A shallow framed lid closes the top tray of a sewing box and is held shut by magnets. This part is the frame's front rail.

Lengths are from the rail's middle. Heights run from the edge glued to the lid's top panel to the edge that meets the tray.

- The lid is 352 mm long; the rail's height is 16 mm.
- The tray wall below is 10 mm thick. It has two magnets at ±140 mm, midway through its thickness and 0.6 mm below its rim.
- The partner magnets are 5 mm in diameter and 2 mm thick. They must not touch the tray's, or the pull could lift the trays with the lid.
- The side rails are 10 mm thick, with fingers at 0–4 and 10–16 mm.

We make 10,000 boxes a year, one rail in each.

To keep the magnets apart, their seats are 2.6 mm deep. A 2 mm magnet glued to the bottom sits 0.6 mm below the edge, which makes a 1.2 mm gap to its partner. The resulting pull still has to be tried.

The seats are 5.2 mm across, drilled in the middle of a 10 mm pine rail, so 2.4 mm of wood stands on either side. At ±140 mm they are more than 20 mm from the corner joints.

Planed strip with lengthwise grain makes the rail. A rail this low has room for only one full finger at each end, between heights 4 and 10 mm, with the side rails' fingers above and below it. The disc cutter leaves 0.1 mm for glue. The outer edges are rounded to 1 mm, and the edge under the panel stays square.

CAD program (OpenSCAD, mm):

```openscad
// Lid front.

$fn = 96;

LENGTH = 352;
WALL = 10;
LID_H = 18;
EDGE = 1;  // radius of the outer edges; the others are eased by sanding and drawn sharp
FINGER = 6;
GLUE_GAP = 0.1;
LID_FIRST_FINGER = 4;  // the finger at a wall's base is narrower
LIP = 2;
MAGNET_X = 140;
MAGNET_HOLE = 5.2;
MAGNET_DEPTH = 2.6;  // sunk, so that the lid lets go before the trays lift

height = LID_H - LIP;
eps = 0.01;

function pair(x) = [-x, x];

// Lower and upper flank of each notch in a wall's end.
function notches(height, first, at_base) =
    [for (z = at_base ? first - FINGER : first; z < height - 2; z = z + 2 * FINGER)
        [z - GLUE_GAP / 2, z + FINGER + GLUE_GAP / 2]];

// A wall with its front, top and end edges rounded; sharp at its base and inner face.
module eased_wall(length, height) {
    hull() {
        translate([-length / 2, EDGE, 0])
            cube([length, WALL - EDGE, height - EDGE]);
        for (x = pair(length / 2 - EDGE))
            translate([x, EDGE, 0]) {
                cylinder(r = EDGE, h = height - EDGE);
                translate([0, 0, height - EDGE]) {
                    sphere(r = EDGE);
                    rotate([-90, 0, 0])
                        cylinder(r = EDGE, h = WALL - EDGE);
                }
            }
    }
}

// A wall along x with its outer face on y = 0 and its rim up; at_base: its lowest notch is open.
module finger_wall(length, height, at_base, first) {
    difference() {
        eased_wall(length, height);
        for (flanks = notches(height, first, at_base), x = pair(length / 2))
            translate([x - WALL, -eps, flanks[0]])
                cube([2 * WALL, WALL + 2 * eps, flanks[1] - flanks[0]]);
    }
}

module lid_rail(length, at_base) {
    finger_wall(length, LID_H - LIP, at_base, LID_FIRST_FINGER);
}

difference() {
    lid_rail(LENGTH, at_base = true);
    for (x = pair(MAGNET_X))
        translate([x, WALL / 2, height - MAGNET_DEPTH])
            cylinder(d = MAGNET_HOLE, h = MAGNET_DEPTH + eps);
}
```
